The wheels of a tracked pool cleaner turn on fixed axles that cross the whole machine. Design one; front and rear are the same, 120,000 a year in all.

- It is held in two plastic walls with holes of 9.95 mm, whose outer faces lie 102.7 mm each side of the middle. It must neither turn nor wander.
- Outside each wall a wheel runs on plain bushes with 10.3 mm bores. With their flanges they fill 103 to 128 mm from the middle.
- Between the walls, whose inner faces lie 98.2 mm from the middle, the brush turns on the front axle. Its two plain bushes also have 10.3 mm bores, and reach out to 97.8 mm from the middle.
- A washer, 15 mm across and 1 mm thick with a 5.3 mm hole, keeps each wheel on. Leave the wheel a few tenths of play.
- Worst load: the robot, full of water, set down on one wheel. That is 200 N, acting 123.5 mm from the middle.
- Salt and chlorinated water, sand, no grease.

Salt water and bare plastic bushes ask for 316 stainless. Bright bar of 10 mm already has the finish the bushes need, so only the ends and a short knurl are machined.

The load acts 20.8 mm outside the wall: 200 × 20.8 = 4.2 N m. On a 10 mm round that is 42 N/mm², well within what 316 bears.

Apart from the knurl the diameter stays 10 mm throughout, so the axle pushes in from one side. In the 9.95 mm holes it is a press fit, and the knurl, 98.5 to 102.5 mm from the middle, keeps it from turning. It lies wholly in the right wall, clear of the brush's bush. The model leaves the knurl plain.

It is 256.6 mm long. The ends lie 128.3 mm from the middle, so the washers clamp on the axle and not on the bushes, and leave 0.3 mm beside the flange. Each end is tapped M5, 14 mm deep, in a 4.2 mm hole that runs on to 17 mm. A 0.5 mm chamfer leads it through the walls.

The part in build123d (millimetres):

```python
"""Axle."""

from build123d import *

AXLE_D, AXLE_END, AXLE_CHAMFER, AXLE_TAP, AXLE_DRILL = 10, 128.3, 0.5, 14, (4.2, 17)  # tapped M5
UP = (0, 0, 1)


def outline(points, radius=0, grow=0):
    with BuildSketch() as sketch:
        with BuildLine():
            Polyline(*points, close=True)
        make_face()
        if grow:
            offset(amount=grow, kind=Kind.INTERSECTION)
        if radius:
            fillet(sketch.vertices(), radius)
    return sketch.sketch


def turned(points, at=(0, 0, 0), axis=UP):
    """An outline (radius, length) revolved about an axis."""
    with BuildPart() as part:
        with BuildSketch(Plane.XZ):
            add(outline(points))
        revolve(axis=Axis.Z)
    return part.solid().moved(Plane(at, z_dir=axis).location)


with BuildPart() as part:  # its knurl is left plain
    Cylinder(AXLE_D / 2, 2 * AXLE_END)
    chamfer(part.edges().filter_by(GeomType.CIRCLE), AXLE_CHAMFER)
    r, deep = AXLE_DRILL[0] / 2, AXLE_DRILL[1]
    for way in (1, -1):
        add(turned([(0, 0), (2.5, 0), (2.5, AXLE_TAP), (r, AXLE_TAP), (r, deep), (0, deep + 0.6 * r)], (0, 0, way * AXLE_END), (0, 0, -way)), mode=Mode.SUBTRACT)

result = part.part
```
